Four of these hold a servo motor's body together from end to end. Measured from the seat under the head:

- The seat lies in a pocket 7.5 mm wide and 5 mm deep in the front flange. Nothing may stand out of the pocket, since the machine's face lies on it.
- The bolt passes 6 mm of flange and 104 mm of aluminium body through 4.5 mm holes.
- It ends in a blind M4 thread in die-cast aluminium, 9.2 mm deep, starting at 110 mm.
- Each bolt should clamp with about 2.2 kN when cold. The body runs about 70 K warmer than the room, and aluminium grows more than steel.
- Tightened from the front with a hex key.
- Need: 12,000 a year.

A 110 mm grip plus 8 mm of thread engagement, twice the diameter for soft aluminium, makes an M4 × 118. That isn't a stock length, and 12,000 a year justify heading it from 23MnB4 wire.

- The head is 7 mm wide and 4 mm high, so it sits 1 mm below the face. A 3 mm hex socket drives it within the pocket.
- Only the last 20 mm is threaded, by rolling. The rest is a plain 4 mm shank.
- 1.8 N m of tightening gives 1.8 / (0.2 × 0.004) = 2.2 kN. When hot, the body outgrows the bolt by 11e-6 × 110 × 70 = 0.085 mm, which adds about 2 kN. Together that is 4.2 kN on 8.8 mm², or 480 MPa in the thread.
- Hardened to class 10.9, the bolt yields near 900 MPa and keeps a wide margin. It is zinc plated, then baked against hydrogen embrittlement.

The model, in OpenSCAD:

```openscad
// Tie bolt. Longer than any stock cap screw, so it is headed for this motor.

$fn = 96;

// ISO 4762: head, key
head = 7;
key = 3;
SOCKET_DEPTH = 0.55;  // of the head's height
TIE_M = 4;
TIE_L = 118;

eps = 0.01;

module hex_socket(key, top, depth) {
    translate([0, 0, top - depth])
        cylinder(h = depth + eps, r = key / 2 / cos(30), $fn = 6);
}

module screw(m, length) {
    difference() {
        rotate_extrude()
            polygon([
                // shank, from its tip up to z = 0
                [0, -length],
                [0.76 * m / 2, -length],
                [m / 2, 0.12 * m - length],
                [m / 2, 0],
                // head
                [head / 2, 0],
                [head / 2, 0.9 * m],
                [0.9 * head / 2, m],
                [0, m]
            ]);
        hex_socket(key, m, SOCKET_DEPTH * m);
    }
}

screw(TIE_M, TIE_L);
```
